- Closes the palm side of a prosthetic hand and backs its soft skin.
- Datum: wrist axis at the wrist ring's front face; x to the fingers, y to the little finger, z out of the back.
- The skin's outside is 76 mm wide and reaches z = −21 at x = 24; at x = 60 it is 83 mm wide and reaches −14.7, or −12.5 in the hollow of the palm. The skin needs 1.25 mm under that. Its front edge curves between x = 62 and 67.5.
- Five studs of the skin, 2.6 mm thick, enter along that edge, at (63.5, −29), (63.5, −10), (62.5, 3), (61.3, 14) and (59.3, 30).
- A metal plate lies above, its underside at z = 10.5 and its top at 14.5. Three 2.2 × 10 mm screws go up through it into the back cover, at (58, −18.6), (58, 20.1) and (13.5, 8.5). Toward the little finger the plate's underside drops to z = 9, with a 7.1 mm recess back up to 10.5 round the second screw.
- Finger drives reach down to z = −8. Their housings stand 3.27 mm from the first screw's axis, down to z = −2.2, and 3.33 mm from the second's, down to −4.2.
- The thumb's root needs x = 8.5 to 28 from y = −14 outward, and x = 14 to 22 from y = −11 outward.
- Gripped objects press with 18 N.
- 1,000 a year.

This is a thin, doubly curved cover that must stay stiff under a soft skin, so it is injection-moulded in glass-filled nylon. The wall is 1.45 mm, which keeps it clear of the finger drives.

Three hollow posts rise to the plate. Each ends in a 1.5 mm floor with a 2.4 mm hole, and the screw's head sits on that floor at z = 9. A 10 mm screw then passes the 4 mm plate and still has 4.5 mm in the back cover. Had the heads stayed at the palm's surface, the screws would need to be 20 mm longer or more. The posts and their wells taper, so that they leave the tool. The gaps between the finger drives set their thickness, 5.9 mm across at the plate. Were they 0.4 mm thicker, the one at (58, −18.6) would overlap a housing by 0.01 mm, and the one at (58, 20.1) would clear its neighbour by only 0.03 mm. Now they have 0.19 and 0.23 mm of room, and a 0.77 mm wall round the well.

The thumb's opening runs from x = 7 to 34 and in to y = −10, with 8 mm corners. Five 2.8 mm holes along the front edge take the skin's studs.

CAD program (CadQuery, mm):

```python
"""Palm shell."""

import math
import cadquery as cq

HUB_FLAT = 10.5
PALM = [(0, -23.5, 23.5, -23.5, 23.5, 2, 0), (3, -25, 25, -23, 23, 2.1, 0), (8, -30, 30, -22.5, 23, 2.4, 0), (14, -34.5, 34.5, -22, 24, (2.9, 2.8), 0),
        (24, -38, 38, -21, 24.5, (3.3, 3.2), 0), (42, -39.5, 40.5, -18, 24.5, (3.3, 3.3), 0), (60, -40.5, 42.9, -15.5, 24, (3.3, 3.3), 0),
        (76, -40.5, 42.9, -14, 23, (3.4, 3.3), 0), (88, -40.5, 42.9, -13, 22, (3.6, 3.3), 0), (100, -40, 42.4, -12, 20.5, (3.7, 3.3), 0)]
SHELL_WALL = 1.5
GLOVE_WALL = 1.2
SEAM = 0.15
GLOVE_EDGE = [(67.5, -46), (67.5, -30), (67.5, -10), (66, 8), (63.5, 25), (62, 48)]
FRONT_STUDS = [(63.5, -29), (63.5, -10), (62.5, 3), (61.3, 14), (59.3, 30)]
STUD_D = 2.6
CASE_SCREWS, THUMB_NOTCH = [(58, -18.6), (58, 20.1), (13.5, 8.5)], (7, 34, -10)


def ramp(x, a, b):
    t = min(max((x - a) / (b - a), 0), 1)
    return t * t * (3 - 2 * t)


def section(x, y0, y1, z0, z1, n, mid, slope, relief, count=26):
    """The outline across X at x; n is 2 for an ellipse and more for a fuller one. Both halves lean in from mid by slope."""
    y, half, edges = (y0 + y1) / 2, (y1 - y0) / 2, []
    for high, power in zip((z1 - mid, z0 - mid), n):
        lean = min(slope * abs(high), 0.6 * half)
        turns = [k * math.pi / 400 for k in range(401)]
        rise = [abs(math.sin(t)) ** (2 / power) if 0 < k < 400 else 0 for k, t in enumerate(turns)]
        ys = [y + (half - lean * r) * math.copysign(abs(math.cos(t)) ** (2 / power), math.cos(t)) for t, r in zip(turns, rise)]
        fine = [cq.Vector(x, v, mid + high * r + relief(x, v, high > 0) * r * r) for v, r in zip(ys, rise)]
        run = [0]
        for a, b in zip(fine, fine[1:]):
            run.append(run[-1] + (b - a).Length)
        points, i = [fine[0]], 0
        for k in range(1, count):
            s = run[-1] * k / count
            while run[i + 1] <= s:
                i += 1
            points.append(fine[i] + (fine[i + 1] - fine[i]) * ((s - run[i]) / (run[i + 1] - run[i])))
        points.append(fine[-1])
        ways = [cq.Vector(0, -lean, way * high).normalized() * (run[-1] / count) for way in (1, -1)]
        edges.append(cq.Edge.makeSpline(points, tangents=ways, parameters=list(range(count + 1)), scale=False))
    return cq.Wire.assembleEdges(edges)


def even(rows, count):
    """Rows at even steps, on curves that pass through the given ones and never overshoot them."""
    steps = [math.hypot(b[0] - a[0], max(abs(v - u) for u, v in zip(a[1:5], b[1:5]))) for a, b in zip(rows, rows[1:])]
    rates = [[(v - u) / h for u, v in zip(a, b)] for a, b, h in zip(rows, rows[1:], steps)]
    slopes = [rates[0], *([2 * p * q / (p + q) if p * q > 0 else 0 for p, q in zip(a, b)] for a, b in zip(rates, rates[1:])), rates[-1]]
    out = []
    for i in range(count):
        s, k = i * sum(steps) / (count - 1), 0
        while k < len(steps) - 1 and s > steps[k]:
            s, k = s - steps[k], k + 1
        t, h = s / steps[k], steps[k]
        out.append([(1 + 2 * t) * (1 - t) ** 2 * a + t * (1 - t) ** 2 * h * p + t * t * (3 - 2 * t) * b + t * t * (t - 1) * h * q for a, b, p, q in zip(rows[k], rows[k + 1], slopes[k], slopes[k + 1])])
    return out


def body(rows, wall=0.0, past=1.0, draft=0.0, relief=None, count=16):
    """A smooth solid along X through rows (x, y0, y1, z0, z1, n, mid).
    With wall: what lies that far inside the skin; it runs past an open end."""
    rows = [(*r[:5], *(r[5] if isinstance(r[5], tuple) else (r[5], r[5])), r[6]) for r in rows]
    inner = []
    for k, r in enumerate(rows):
        a, b = rows[max(k - 1, 0)], rows[min(k + 1, len(rows) - 1)]
        sides = [r[i] + wall * math.hypot(1, (b[i] - a[i]) / (b[0] - a[0])) * (1 if i % 2 else -1) for i in range(1, 5)]
        inner.append((r[0], *sides, *r[5:]))
    inner[0] = (inner[0][0] - past * wall, *inner[0][1:])
    inner[-1] = (inner[-1][0] + past * wall, *inner[-1][1:])
    lean = math.tan(math.radians(draft))
    return cq.Solid.makeLoft([section(*r[:5], r[5:7], r[7], lean, relief) for r in even(inner, count)])


def palm_relief(x, y, back):
    """The back falls toward the little finger, dips between the knuckles and rolls over at its edge; the palm is hollow."""
    if not back:
        return 3 * ramp(x, 28, 62) * math.exp(-((y + 10) / 22) ** 2)
    valleys = 2.4 * ramp(x, 62, 92) * (1 - math.cos(2 * math.pi * (y + 9) / 20.6)) / 2 * (1 - ramp(abs(y - 1.5), 28, 36))
    return -0.04 * y * ramp(x, 20, 70) - valleys - 4.4 * ramp(x + 0.0045 * (y + 12) ** 2, 85, 102)


def palm(depth=0.0):
    return cq.Workplane(obj=body(PALM, depth, past=0.4, draft=1.5, relief=palm_relief, count=26))


def glove_plan(grow=0.0):
    edge = [(x + grow, y) for x, y in GLOVE_EDGE]
    return (
        cq.Workplane("XY", origin=(0, 0, -40))
        .moveTo(*edge[0])
        .spline(edge[1:], includeCurrent=True)
        .lineTo(-5, edge[-1][1])
        .lineTo(-5, edge[0][1])
        .close()
        .extrude(80)
    )


def case_rear():
    """Cuts the rear of both half shells with draft."""
    return cq.Workplane("XZ").polyline([(0.6, 0), (1.3, 40), (-9, 40), (-9, -40), (1.3, -40)]).close().extrude(50, both=True)


SKIRT_EDGE = 0.3  # both half shells end this far from the widest line
CASE_BOSS_FLOOR = 1.5


def case_boss(at):
    """Slim enough to stand clear between the finger drives."""
    return cq.Solid.makeCone(6.6 / 2, 5.9 / 2, 34, cq.Vector(*at, HUB_FLAT - 34), cq.Vector(0, 0, 1))


def case_bore(at):
    return cq.Solid.makeCone(5.1 / 2, 4.4 / 2, 34, cq.Vector(*at, HUB_FLAT - CASE_BOSS_FLOOR - 34), cq.Vector(0, 0, 1))


def thumb_notch():
    x0, x1, y = THUMB_NOTCH
    return (
        cq.Workplane("XY", origin=(0, 0, -30))
        .moveTo(x0, -50)
        .lineTo(x1, -50)
        .lineTo(x1, y - 8)
        .tangentArcPoint((x1 - 8, y), relative=False)
        .lineTo(x0 + 8, y)
        .tangentArcPoint((x0, y - 8), relative=False)
        .close()
        .extrude(35, taper=1)
    )


# The skin, with the screw bosses left standing inside it
inside = palm(GLOVE_WALL + SHELL_WALL)
for at in CASE_SCREWS:
    inside = inside.cut(case_boss(at))
shell = palm(GLOVE_WALL + 0.05).cut(inside)

# Only the bosses rise above the skirt's edge, up to the hub flat
above_skirt = (
    cq.Workplane("XY", origin=(0, 0, -SKIRT_EDGE))
    .rect(240, 120)
    .pushPoints(CASE_SCREWS)
    .circle(7.2 / 2)
    .extrude(40)
)
above_flat = cq.Workplane("XY", origin=(0, 0, HUB_FLAT)).rect(240, 120).extrude(30)
shell = shell.cut(above_skirt).cut(above_flat).cut(case_rear()).cut(thumb_notch())
shell = shell.intersect(glove_plan(-SEAM))

# Screw bores and the holes for the glove's studs
for at in CASE_SCREWS:
    shell = shell.cut(case_bore(at))
screw_holes = cq.Workplane("XY").pushPoints(CASE_SCREWS).circle(2.4 / 2).extrude(20)
stud_holes = cq.Workplane("XY", origin=(0, 0, -40)).pushPoints(FRONT_STUDS).circle((STUD_D + 0.2) / 2).extrude(40)
result = shell.cut(screw_holes).cut(stud_holes)
```
